We need a holder for a ring magnet, 8 mm outside, 2.5 inside and 1.5 high, just above a button cell in a steerable capsule. Datum: top of the cell's 7.6 mm cap. The magnet pulls the cell up and must not touch it; in a drop two cells push with 16 N. A film sleeve round the cells, 9.6 mm inside, reaches 0.6 mm up onto you; it is open over 64 degrees round 180 degrees. A flexible link 2.8 mm wide climbs there, 4.3 to 4.95 mm out. At 2.85 mm lies a circuit board whose parts need 1.0 mm below it; three 0.8 mm pins reach 0.4 mm below it at 60, 120 and 260 degrees, 4.78 mm out, and centre you. A 2.3 mm spring runs up the middle. The shell's bore is 10.7 mm. Steering torque is 2.3 mN m. Make 50,000 a year.

The piece has to insulate and must not disturb the field, so it is moulded in glass-filled PBT. It is a ring 10.4 mm across and 2.85 mm high with an 8.08 mm bay, in which the magnet is glued.

A ledge 0.35 mm thick separates magnet and cell. Its 6.6 mm bore overlaps the 7.6 mm cap by 0.5 mm and leaves the spring free. The magnet, glued on top, stiffens it, and the cells' 16 N shears its root with only 2 MPa. Above the magnet, 1.0 mm stays free for the board's parts.

The lower 0.6 mm is cut back to a 9.55 mm spigot for the sleeve. The uncut parts at the sleeve's edges are keys that stop it turning. A slot 3.2 mm wide lets the link past. Three radial slots on top, 0.84 mm wide and 0.5 mm deep, take the pins and hold the centre whatever the shrinkage.

The model, in OpenSCAD:

```openscad
// Magnet carrier. A ring round the magnet that closes the cell bay, under the processor board. Its ledge lies between the magnet and the upper cell's cap.

$fn = 96;
eps = 0.01;

DIAMETER = 13.0;
SEAT_LEAD = 0.1;
CELL_D = 9.5;  // IEC SR57 (SR927), at its largest
CELL_CAP_D = 7.6;
MAGNET_D = 8.0;
MAGNET_H = 1.5;
LEDGE_H = 0.35;  // the magnet draws the cells against the ledge of its carrier; so low, it lies within 2 of the mass centre
HEADROOM = 1.0;  // for the parts under the processor board, and the negative contact's length
RIB = 0.85;  // wall of the ring above the board, whose pins stand on its middle; the carrier's own wall is 1.16
STACK_D = 10.4;
PEG_D = 0.8;
PEG_LEAD = 0.1;
PILOTS = [60, 120, 260];  // uneven, so that a piece goes on only one way round
PILOT_SLOT_W = PEG_D + 0.04;
PILOT_SLOT_H = 0.5;
STACK_PEG_R = (STACK_D - RIB) / 2;
LEAD_IN = 0.15;
GATE_FLAT = 0.2;
SLEEVE_BORE = CELL_D + 0.1;
SLEEVE_OPENING = 64;
SLEEVE_SPIGOT_D = SLEEVE_BORE - 0.05;
KEY_PLAY = 1;  // the play is in degrees
CARRIER_LAP = 0.6;
BAY_D = MAGNET_D + 0.08;
LEDGE_BORE = CELL_CAP_D - 1.0;
CELL_SLOT_W = 3.2;  // way for the long link
CELL_SLOT_X = 3.7;

top = LEDGE_H + MAGNET_H + HEADROOM;

// What is cut from a round moulding to leave the flat for its gate.
module gate_flat(diameter, depth = GATE_FLAT) {
    translate([-diameter / 2, diameter / 2 - depth, -diameter / 2])
        cube(diameter);
}

// What is cut from a moulding's wall to take the next one's pilot pins. The slots lie radially, so shrinkage doesn't move the centre.
module pilot_slots(radius, floor_z) {
    for (a = PILOTS)
        rotate([0, 0, a])
            translate([radius + RIB / 2 + PEG_LEAD - 2 * RIB, -PILOT_SLOT_W / 2, floor_z])
                cube([2 * RIB, PILOT_SLOT_W, PILOT_SLOT_H + eps]);
}

// What is cut from a moulding, from its lower end to a shoulder, to leave the sleeve's spigot with a lead-in, and a key at each edge of the sleeve.
module sleeve_rebate(shoulder) {
    spigot = SLEEVE_SPIGOT_D / 2;
    opening = SLEEVE_OPENING - 2 * KEY_PLAY;
    rotate([0, 0, 180 + opening / 2])
        rotate_extrude(angle = 360 - opening)
            polygon([
                [spigot, shoulder],
                [spigot, SEAT_LEAD],
                [spigot - SEAT_LEAD, 0],
                [spigot - SEAT_LEAD, -eps],
                [DIAMETER / 2, -eps],
                [DIAMETER / 2, shoulder]
            ]);
}

difference() {
    rotate_extrude()
        polygon([
            [LEDGE_BORE / 2, 0],
            [STACK_D / 2, 0],
            [STACK_D / 2, top],
            [BAY_D / 2 + LEAD_IN, top],
            [BAY_D / 2, top - 2 * LEAD_IN],
            [BAY_D / 2, LEDGE_H],
            [LEDGE_BORE / 2, LEDGE_H]
        ]);
    translate([-CELL_SLOT_X - STACK_D, -CELL_SLOT_W / 2, -eps])
        cube([STACK_D, CELL_SLOT_W, top + 2 * eps]);
    sleeve_rebate(CARRIER_LAP);
    gate_flat(STACK_D);
    pilot_slots(STACK_PEG_R, top - PILOT_SLOT_H);
}
```
